Side wall of a small bevel-gear case that ties a rover's two rockers. The datum is the gear axis on the wall's inner face, with x fore-aft and z up.

- It holds a 40 x 52 x 7 mm ball bearing flush with the inner face. The gear pushes this bearing outward with 1.5 kN.
- Two end plates, 10 mm thick and centred at x = ±49, butt against the inner face. Their edges have M5 threads at z = ±28 and a 5 mm dowel at z = 0 that stands out 7 mm.
- Spacers on the frame rails touch the outer face, 10 mm from the inner one. M5 screws come through them at (±30, ±56) and reach 9 mm in.
- A 46 mm hub turns in the opening; its arm points rearward and sweeps 2 mm off the outer face, up to z = ±36.
- The bearing must stay in line with the dowels.
- Two a year.

The bearing and the dowels fix how the gears mesh, so their positions must come from one clamping. I mill the cheek from 6061-T6 and cut outline, bearing seat and dowel holes in the same set-up. The second set-up only faces and countersinks the outside.

The seat is 7 mm deep, which leaves a 3 mm lip with a 49 mm hole. The lip stops the bearing and clears the hub by 1.5 mm. In shear, 1,500 N / (π x 52 x 3) is about 3 MPa. The seat is 0.025 mm under the bearing's diameter, for a light press.

The rail screws use 9 of the 10 mm as thread. The end plates' screws are countersunk, because the arm sweeps right over the rear pair, and the same cheek serves both sides. The outline is 112 mm wide, 2 mm past each end plate, and 128 mm high to reach the rail screws. Above and below the end plates it narrows to 80 mm.

CAD program (FreeCAD, mm):

```python
"""Case cheek. Side of the differential's case, with the seat of a side gear's bearing. Its inner face is z = 0; here z points outward, and y is up."""

import FreeCAD as App
import Part
from FreeCAD import Vector

CLEAR = {3: 3.4, 4: 4.5, 5: 5.5}  # clearance holes
COUNTERSINK_D = 11.2  # for M5
EDGE = 0.5  # lead-in chamfers
REAM_STOCK = 0.2
GRIP = 0.025
RAIL_Z = 56
GEAR_BEARING = (40, 52, 7)  # 6808
CASE_T, CASE_X, CASE_Z = 10, 44, 41  # plates, and the room between them
CHEEK_X, CHEEK_Z, CHEEK_TOP = CASE_X + CASE_T, 64, 40
CHEEK_SEAT_D, CHEEK_SHOULDER_D = GEAR_BEARING[1] - GRIP, 49
CHEEK_SCREW_X = 30  # through the rails
CASE_SCREW_X = CASE_X + CASE_T / 2
CASE_SCREW_Z = 28
DOWEL_D, DOWEL_L, DOWEL_DEPTH = 5, 16, 9
CHEEK_DOWEL_DEPTH = DOWEL_L - DOWEL_DEPTH + 0.5


def corners(x, y):
    return [(i * x, j * y) for i in (-1, 1) for j in (-1, 1)]


def reamed(d, depth, place):
    """A blind dowel hole, up from place; the drill goes a little deeper."""
    hole = Part.makeCylinder(d / 2, depth, place)
    return hole.fuse(Part.makeCylinder((d - REAM_STOCK) / 2, depth + 0.5, place))


def cheek_outline():
    half = [(CHEEK_TOP, -CHEEK_Z), (CHEEK_X + 2, -CASE_Z), (CHEEK_X + 2, CASE_Z), (CHEEK_TOP, CHEEK_Z)]
    points = [Vector(x, y, 0) for x, y in half + [(-x, -y) for x, y in half]]
    return Part.Face(Part.makePolygon(points + points[:1]))


cheek = cheek_outline().extrude(Vector(0, 0, CASE_T))
upright = [e for e in cheek.Edges if e.BoundBox.ZLength > CASE_T / 2]
cheek = cheek.makeFillet(4, upright)

# bearing seat, its shoulder and its lead-in
cheek = cheek.cut(Part.makeCylinder(CHEEK_SHOULDER_D / 2, CASE_T))
cheek = cheek.cut(Part.makeCylinder(CHEEK_SEAT_D / 2, GEAR_BEARING[2]))
cheek = cheek.cut(Part.makeCone(CHEEK_SEAT_D / 2 + EDGE, CHEEK_SEAT_D / 2, EDGE))

for x, y in corners(CHEEK_SCREW_X, RAIL_Z):
    cheek = cheek.cut(Part.makeCylinder(2.5, CASE_T, Vector(x, y, 0)))

for x in (-CASE_SCREW_X, CASE_SCREW_X):
    cheek = cheek.cut(reamed(DOWEL_D, CHEEK_DOWEL_DEPTH, Vector(x, 0, 0)))

# 90 degree countersinks, as deep as the radius grows
sink = (COUNTERSINK_D - CLEAR[5]) / 2
for x, y in corners(CASE_SCREW_X, CASE_SCREW_Z):
    cheek = cheek.cut(Part.makeCylinder(CLEAR[5] / 2, CASE_T, Vector(x, y, 0)))
    cheek = cheek.cut(Part.makeCone(CLEAR[5] / 2, COUNTERSINK_D / 2, sink, Vector(x, y, CASE_T - sink)))

result = cheek.removeSplitter()
Part.show(result)
```
